- Leads a robot's cable harness, 17 mm thick, down the middle of its turning waist, and turns with the arm.
- Top: a steel lid, 172 mm across, that closes the turning deck. The tube hangs from its underside, which is the datum.
- From 13 to 205 mm below the datum it passes through a fixed post and gear with a 52 mm bore, which it must not touch.
- Bottom: a 4 mm cable guide is fixed at 253 mm below the datum, with three 4.5 mm holes on a 40 mm circle.
- Load: only the drag of the coiled harness on the guide.
- 100 a year.

The post's 52 mm bore sets the outside. I take 48 mm, which leaves 2 mm all round for a tube that is welded at one end and may lean a little.

The guide sets the wall. Its screws sit on a 40 mm circle, and an 8 mm wall puts that circle exactly at mid-wall. Each M4 thread then has 2 mm of metal on either side. The load would allow a much thinner tube, but that would need a separate flange for the screws.

The remaining 32 mm bore passes the 17 mm harness loosely. S235 tube is sawn to 253 mm, tapped 10 mm deep in its lower end, and welded to the lid, so nothing has to be turned.

CAD program (build123d, mm):

```python
"""Cable tube, upright as fitted. Z counts up from the floor; the lid's underside, the datum, is at Z = 703."""

import math
from build123d import *

def polar(radius, angle):
    return radius * math.cos(math.radians(angle)), radius * math.sin(math.radians(angle))


def circle_of(count, pitch_d, first=0):
    return [polar(pitch_d / 2, first + 360 * k / count) for k in range(count)]


PITCH = {3: 0.5, 4: 0.7, 5: 0.8, 6: 1, 8: 1.25, 10: 1.5, 12: 1.75, 16: 2}
DECK_Z = 703
CABLE_TUBE, CABLE_TUBE_Z, GUIDE_SCREWS = (48, 32), 450, circle_of(3, 40)  # it turns with the turret, inside the post
ORIGIN = [(0, 0)]


def outline(points):
    """A sketch through (x, y) corners; a third number rounds the corner."""
    runs = []
    for before, here, after in zip([points[-1], *points], points, [*points[1:], points[0]]):
        corner = Vector(here[:2])
        if len(here) == 2:
            runs.append([corner])
            continue
        a, b = ((Vector(p[:2]) - corner).normalized() for p in (before, after))
        half = math.acos(a.dot(b)) / 2
        leg, crown = here[2] / math.tan(half), here[2] / math.sin(half) - here[2]
        runs.append([corner + a * leg, corner + (a + b).normalized() * crown, corner + b * leg])
    return joined(runs)


def joined(runs):
    """A sketch of corners (one point) and arcs (three points), joined by straight lines."""
    edges = []
    for run, after in zip(runs, [*runs[1:], runs[0]]):
        if len(run) == 3:
            edges.append(Edge.make_three_point_arc(*run))
        if (Vector(run[-1]) - Vector(after[0])).length > 1e-6:
            edges.append(Edge.make_line(run[-1], after[0]))
    face = Face(Wire(edges))
    return face if face.normal_at().Z > 0 else joined([run[::-1] for run in runs[::-1]])


def spun(profile, at=ORIGIN, on=Plane.XY, mode=Mode.ADD):
    """Revolves a (radius, level) profile about the normal at each place."""
    face = Plane.XZ * (profile if isinstance(profile, Face) else outline(profile))
    solid = revolve(face, Axis.Z, mode=Mode.PRIVATE)
    add([solid.moved(on.location * Pos(*p)) for p in at], mode=mode)


def boss(d, start, end, at=ORIGIN, on=Plane.XY, taper=0, mode=Mode.ADD):
    spun([(0, start), (d / 2, start), (d / 2 - abs(end - start) * math.tan(math.radians(taper)), end), (0, end)], at, on, mode)


def bore(d, start, end, at=ORIGIN, on=Plane.XY, taper=0):
    boss(d, start, end, at, on, taper, Mode.SUBTRACT)


def tapped(d, start, end, at=ORIGIN, on=Plane.XY):
    """Blind threads, with the core hole and the drill's point beyond them."""
    way, core = math.copysign(1, end - start), (d - PITCH[d]) / 2
    floor = end + way * 2.5 * PITCH[d]
    spun([(0, start), (d / 2, start), (d / 2, end), (core, end), (core, floor), (0, floor + way * core * math.tan(math.radians(20)))], at, on, Mode.SUBTRACT)


with BuildPart() as piece:
    boss(CABLE_TUBE[0], CABLE_TUBE_Z, DECK_Z)
    bore(CABLE_TUBE[1], CABLE_TUBE_Z, DECK_Z)
    tapped(4, CABLE_TUBE_Z, CABLE_TUBE_Z + 10, GUIDE_SCREWS)

result = piece.part
```
